We need the wheel that carries a tracked machine of up to 220 kg along the inside of its rubber track. Its axis is 55 mm above the track's inner face. The track has a smooth path 104 mm wide with two rows of guide lugs along the middle. The lugs occupy 13 to 27 mm either side of centre and stand 24 mm high; the wheel must keep the track in line by them.

The wheel turns on two sealed 6204 bearings, 20 × 47 × 14 mm, whose outer faces are 37 mm either side of centre. The beam walls beside it are 84 mm apart.

Worst load is 1,000 N on one wheel, at up to 150 rpm, in slush, salt and grit from -15 °C to summer storage at 35 °C. Six to a machine, 720 a year.

Salt and wet rubber suggest a wheel that can't rust, so I turn it from acetal bar. At 720 a year that avoids a mould for such a thick part.

Two flanges of 110 mm diameter and 12 mm width run outside the lugs. They stand 56 mm apart, 1 mm clear of the lugs on each side, and so guide the track. Between them the hub drops to 58 mm, which leaves 2 mm over the lugs' tips. The wheel is 80 mm wide, 2 mm clear of each beam wall.

The bearing seats are 46.92 mm, a press of 0.08 mm. Acetal grows faster than steel: from 20 to 35 °C the seat opens by about 47 × 0.0001 × 15 = 0.07 mm, which leaves 0.01 mm. The bearing's own tolerance of 0.011 mm can take that, and acetal relaxes under a lasting press, so I count on no grip in summer storage. The wheel stands still then, and the shoulders behind the bearings keep it in place between them. Cold tightens the seat: at 0 °C the press is 0.08 + 47 × 0.0001 × 20 = 0.17 mm, and if half of that relaxes, 0.09 mm still holds the bearings at work. Behind each bearing the bore narrows to 42 mm as a shoulder. The end faces are dished 3 mm, which puts the bearings flush at 37 mm from the middle.

CAD program (build123d, mm):

```python
"""Road roller."""

from build123d import *

LEAD_IN = 0.5
BEARING_W = 14
ROLLER_SEAT_D = 46.92
WHEEL_BORE = 42
ROLLER_D, ROLLER_W, ROLLER_FLANGE, ROLLER_HUB_D, ROLLER_DISH_D, ROLLER_DISH = 110, 80, 12, 58, 92, 3


def outline(*corners):
    """A polygon; a corner with a third number is rounded to that radius."""
    with BuildSketch() as shape:
        with BuildLine():
            Polyline(*[tuple(c)[:2] for c in corners], close=True)
        make_face()
        for x, y, *radius in corners:
            if radius and radius[0]:
                fillet(shape.vertices().sort_by_distance((x, y))[0], radius[0])
    return shape.sketch


def half_section(*corners):
    """Radii and heights of a turned piece, ready to revolve about z."""
    return Plane.XZ * outline(*corners)


def both_ends(*corners):
    """The same for a piece that is alike at both ends, from the corners of its upper half."""
    return half_section(*corners, *[(c[0], -c[1], *c[2:]) for c in corners[::-1]])


def bearing_seats(seat_d, face):
    """The bore of a wheel whose two bearings lie flush with faces this far from its middle."""
    seat = seat_d / 2
    return both_ends((0, face), (seat + LEAD_IN, face), (seat, face - LEAD_IN), (seat, face - BEARING_W), (WHEEL_BORE / 2, face - BEARING_W))


r, z = ROLLER_D / 2, ROLLER_W / 2
with BuildPart() as roller:
    revolve(both_ends((0, z - ROLLER_DISH), (ROLLER_DISH_D / 2 - ROLLER_DISH, z - ROLLER_DISH), (ROLLER_DISH_D / 2, z), (r - 1, z), (r, z - 1), (r, z - ROLLER_FLANGE), (ROLLER_HUB_D / 2, z - ROLLER_FLANGE)), Axis.Z)
    revolve(bearing_seats(ROLLER_SEAT_D, z - ROLLER_DISH), Axis.Z, mode=Mode.SUBTRACT)

result = roller.part
```
